A 110 kg transport robot is hoisted and towed by M10 swivel eyes, and each eye needs a threaded seat in the robot's side. The seat sits in a 5 mm steel upright, in an opening cut to suit it. A sheet cover lies flat on the upright's outer face, so nothing may stand out there. Inside, a moving post passes 32 mm from that face. Two eyes may have to carry the whole robot, 0.54 kN each. The yearly need is 800.

The 5 mm upright alone would give an M10 eye little more than three threads, so the seat has to add depth. I use a slug of S235 round bar, 20 mm in diameter and 20 mm long, sawn off and welded into the upright. Tapped right through, it offers 13 turns of thread, twice the screw's diameter, and leaves a 5 mm wall round it.

Its outer end lies flush with the upright, and it is welded on the inside only, so no bead lifts the cover. The inner end stops 12 mm short of the moving post. The thread is cut after welding, so heat and spatter can't spoil it. S235 welds to the upright without special care, and 0.54 kN is a small load for this thread.

The model, in OpenSCAD:

```openscad
// Eye seat.

$fn = 96;

EYE_D = 20;
EYE_LONG = 20;
EYE_THREAD = 10;
eps = 0.01;

// It lies flush behind a side cover, is welded on the inside only, and takes an M10 swivel eye for hoisting and towing.
module eye_seat() {
    translate([0, 0, -EYE_LONG])
        difference() {
            cylinder(d = EYE_D, h = EYE_LONG);
            translate([0, 0, -eps])
                cylinder(d = EYE_THREAD, h = EYE_LONG + 2 * eps);
        }
}

eye_seat();
```
